The drive housing of a music machine is open at the top and needs a removable cover against dust and fingers. The housing's outside is 796 mm wide and 102 mm deep, with 15 mm corner radii.

The cover rests on its rim and on a flange along the rear. Six M3 threads in that flange lie 86 mm behind the front face, at -310, -255, -200, -145, -90 and +190 mm from the middle. The same screws hold clips for a 4 mm lead that runs along the top.

On the rear wall, fittings begin 22 mm below the rim; stay above them. The cover carries only the lead and the odd hand. It comes off for every repair, so it must lift straight up. It is seen from the front, and we make ten a year.

At ten a year a moulding tool won't pay, but a simple plug for vacuum forming will. I form the lid from 4 mm ABS sheet, which thins to about 3 mm on top and 2.9 mm in the skirt.

It is a shallow tray, 18 mm high. The skirt hangs 15 mm below the housing's rim, enough to hide the joint, and stops 7 mm above the rear fittings. Inside it has 1 mm of play all round at the rim. The walls flare by 3°, which frees the part from its plug and also lets the lid drop on and lift off without catching. The outer top edge is rounded to 3.7 mm over a 1 mm inner radius, so the sheet isn't drawn over a sharp corner.

Six 3.4 mm holes match the flange's threads. There are no other fixings: the lead's clips share these screws.

The part in CadQuery (millimetres):

```python
"""Lid. The origin is the middle of the housing's outline, 51 mm behind its front face; z = 0 is the rim, and +Y points to the rear."""

import cadquery as cq

M3_CLEAR = 3.4
BACK_Y = 230
HOUSING_W = 796
HOUSING_R = 15
LID_H = 18
HOUSING_Y = 130
LID_T = 3
SKIRT_T = 2.7
LID_PLAY, LID_DRAFT, LID_EDGE_R = 1, 3, 1
LID_SCREWS_X = (-310, -255, -200, -145, -90, 190)  # each holds a clip of the lead on the lid
LID_SCREW_Y = 216
WALL_T = 2
LID_Y = (HOUSING_Y + BACK_Y + WALL_T) / 2


def lid_form(depth, top=0, skirt=0):
    """The room under the lid, or with its two walls its outside, from z = top down to -depth."""
    play = LID_PLAY + skirt
    outline = (
        cq.Sketch()
        .rect(HOUSING_W + 2 * play, BACK_Y + WALL_T - HOUSING_Y + 2 * play)
        .vertices()
        .fillet(HOUSING_R + play)
    )
    return (
        cq.Workplane("XY")
        .workplane(offset=top)
        .placeSketch(outline)
        .extrude(-depth - top, taper=-LID_DRAFT)
        .faces(">Z")
        .edges()
        .fillet(LID_EDGE_R + skirt)
    )


lid = (
    lid_form(LID_H - LID_T, LID_T, SKIRT_T)
    .cut(lid_form(LID_H))
    .faces(">Z")
    .workplane(origin=(0, 0, LID_T))
    .pushPoints([(x, LID_SCREW_Y - LID_Y) for x in LID_SCREWS_X])
    .hole(M3_CLEAR)
)

result = lid
```
